The moving rod of a platform's leg. Distances run down its axis from the top joint's centre.

At the top, a 35 mm sleeve has a 25 mm socket from 122 to 182 mm, where it ends. A 5 mm pin crosses it at 146 mm, parallel to the bush's flat, and set screws press in at 130, 146 and 162 mm. At the bottom, a nut carrier has its face at 419 mm and an M30 × 1.5 thread 20 mm deep, with a 2.5 mm relief behind it. Inside, a ball screw's tip, 17.7 mm across, reaches up to 220 mm.

A dry plastic bush of 34 mm guides the rod over 203 mm of stroke. It sits in the leg's nose, whose face is at 185 mm when the leg is shortest. The bush has a flat 13 mm from the axis, to stop the rod turning. The joint brings 2.4 kN along the rod and up to 0.8 kN across it. Technicians want to read the stroke on the rod. Yearly need: 240.

The ball screw's tip needs a bore, so I deep-drill 18 mm through a bar of 17-4PH stainless, bought ready aged at 550 °C. That costs more than opening a 304 tube, but 304 wouldn't last here. The bar is turned from both ends, then ground and polished to 33.94 mm, because a dry bush wears on a rough rod.

The weakest place is the root of the 24.96 mm spigot that enters the sleeve. There 0.8 kN × 182 mm = 146 N·m, over 1114 mm³, gives 131 MPa; 304 yields at about 205 MPa. But a sharp corner there would about double the stress under a swinging load, to some 260 MPa, and 304 lasts only below about 240 MPa when polished, or 180 MPa as turned at this size. So the root has a 1 mm radius, and I ask the sleeve's designer for a 1.2 mm chamfer at the socket's mouth, to clear it; otherwise the sleeve can't seat on the shoulder. In 304 the radius would bring the stress only to about 220 MPa, hence the 17-4PH: it feels the notch more, at some 250 MPa, but lasts to about 300 MPa as turned. Three shallow grooves take the set screws, so that their burrs don't jam the spigot, and a reamed 5 mm hole takes the pin.

A flat, 12.97 mm from the axis, runs down to 416 mm and keys the rod in the bush. It also carries the scale: 33 cut marks, 6.35 mm apart, cover 203 mm, and every fourth is longer. They begin at 185 mm, where the nose's face is at zero stroke; begun at 189 mm, the scale would read 4 mm too little and its last mark would never come out. Now the last mark, at 388.2 mm, is level with the face at full stroke, to within 0.2 mm. The M30 thread begins behind a 3 mm relief, so the shoulder seats squarely on the carrier.

The part in build123d (millimetres):

```python
"""Rod, of 17-4PH stainless."""

import math
from collections import namedtuple
from build123d import *

RUN = 0.06  # running play, off the shaft
SLIP = 0.04  # pilots and bonded seats
LEAD_IN = 0.5
RELIEF_R = 1  # at the spigot's root and in the thread's relief
ROD_D = 34
ROD_FLAT = 13
SLEEVE_END = -182  # the sleeve's mouth needs a 1.2 mm chamfer, to clear the root's radius
TICKS, TICK_PITCH, TICK_FROM, TICK_L, TICK_DEPTH = 33, 6.35, -185, (14, 7), 0.25  # from the nose's face at zero stroke
SET_RINGS = (-130, -146, -162)
ROD_BORE, ROD_SPIGOT, ROD_TOP, ROD_GROOVE, ROD_FLAT_END, ROD_SHOULDER, ROD_THREAD, ROD_END = 18, 25, -124, (24, 6), -416, -419, 30, -440
CLOCK_PIN, CLOCK_Z = (5, 32), SET_RINGS[1]  # through sleeve and rod, in two of the sleeve's holes
BOTTOM = (Align.CENTER, Align.CENTER, Align.MIN)
X = Vector(1, 0, 0)
Y = Vector(0, 1, 0)
FLIP = Rot(180, 0, 0)
Arc = namedtuple("Arc", "r z radius")  # reached by an arc; a positive radius turns clockwise


def broken(profile):
    """A half section of (r, z), (r, z, chamfer) and Arc, with its chamfers worked in."""
    out = []
    for k, p in enumerate(profile):
        if isinstance(p, Arc) or len(p) == 2:
            out.append(p if isinstance(p, Arc) else Arc(*p, 0))
            continue
        for q in (profile[k - 1], profile[(k + 1) % len(profile)]):
            share = p[2] / math.dist(p[:2], q[:2])
            out.append(Arc(p[0] + (q[0] - p[0]) * share, p[1] + (q[1] - p[1]) * share, 0))
    return out


def half_section(profile):
    points = broken(profile)
    with BuildSketch(Plane.XZ) as section:
        with BuildLine():
            for a, b in zip(points, points[1:] + points[:1]):
                RadiusArc(a[:2], b[:2], b.radius) if b.radius else Line(a[:2], b[:2])
        make_face()
    return section.sketch


def vee_slot(run, radius, depth):
    """What a pointed cutter leaves along x, sunk so deep into -z."""
    with BuildPart() as slot:
        with BuildSketch(Plane.YZ):
            Polygon((-radius, 0), (0, -depth), (radius, 0), align=None)
        extrude(amount=run / 2, both=True)
        with Locations(*[Pos(s * run / 2, 0) * FLIP for s in (-1, 1)]):
            Cone(radius, 0, depth, align=BOTTOM)
    return slot.part


def facing(at, normal):
    return Location(Plane(at, z_dir=normal))


ROD_R, SPIGOT_R, ROD_RELIEF = (ROD_D - RUN) / 2, (ROD_SPIGOT - SLIP) / 2, (27.7, 3)
ROD_PROFILE = [
    (ROD_BORE / 2, ROD_TOP, LEAD_IN), (SPIGOT_R, ROD_TOP, 1),
    *[p for z in SET_RINGS for p in ((SPIGOT_R, z + ROD_GROOVE[1] / 2), (ROD_GROOVE[0] / 2, z + ROD_GROOVE[1] / 2), (ROD_GROOVE[0] / 2, z - ROD_GROOVE[1] / 2), (SPIGOT_R, z - ROD_GROOVE[1] / 2))],
    (SPIGOT_R, SLEEVE_END + RELIEF_R), Arc(SPIGOT_R + RELIEF_R, SLEEVE_END, -RELIEF_R), (ROD_R, SLEEVE_END, LEAD_IN), (ROD_R, ROD_SHOULDER, 0.3), (ROD_RELIEF[0] / 2 + RELIEF_R, ROD_SHOULDER), Arc(ROD_RELIEF[0] / 2, ROD_SHOULDER - RELIEF_R, -RELIEF_R),
    (ROD_RELIEF[0] / 2, ROD_SHOULDER - ROD_RELIEF[1] + RELIEF_R), Arc(ROD_RELIEF[0] / 2 + RELIEF_R, ROD_SHOULDER - ROD_RELIEF[1], -RELIEF_R),
    (ROD_THREAD / 2, ROD_SHOULDER - ROD_RELIEF[1]), (ROD_THREAD / 2, ROD_END, 1), (ROD_BORE / 2, ROD_END, 1)]
ROD_FLAT_AT = ROD_FLAT - RUN / 2
TICK_MARKS = [(TICK_FROM - k * TICK_PITCH, TICK_L[k % 4 > 0]) for k in range(TICKS)]  # quarter inches of stroke

with BuildPart() as rod:
    revolve(half_section(ROD_PROFILE), Axis.Z)
    with Locations((-ROD_FLAT_AT, 0, ROD_FLAT_END)):
        Box(ROD_D, ROD_D, -ROD_FLAT_END, align=(Align.MAX, Align.CENTER, Align.MIN), mode=Mode.SUBTRACT)
    with Locations(facing((0, 0, CLOCK_Z), Y)):
        Hole(CLOCK_PIN[0] / 2)
    for length in TICK_L:
        with Locations(*[Location(Plane((-ROD_FLAT_AT - TICK_DEPTH, 0, z), Y, -X)) for z, tick in TICK_MARKS if tick == length]):
            add(vee_slot(length, 2 * TICK_DEPTH, 2 * TICK_DEPTH), mode=Mode.SUBTRACT)

result = rod.part
```
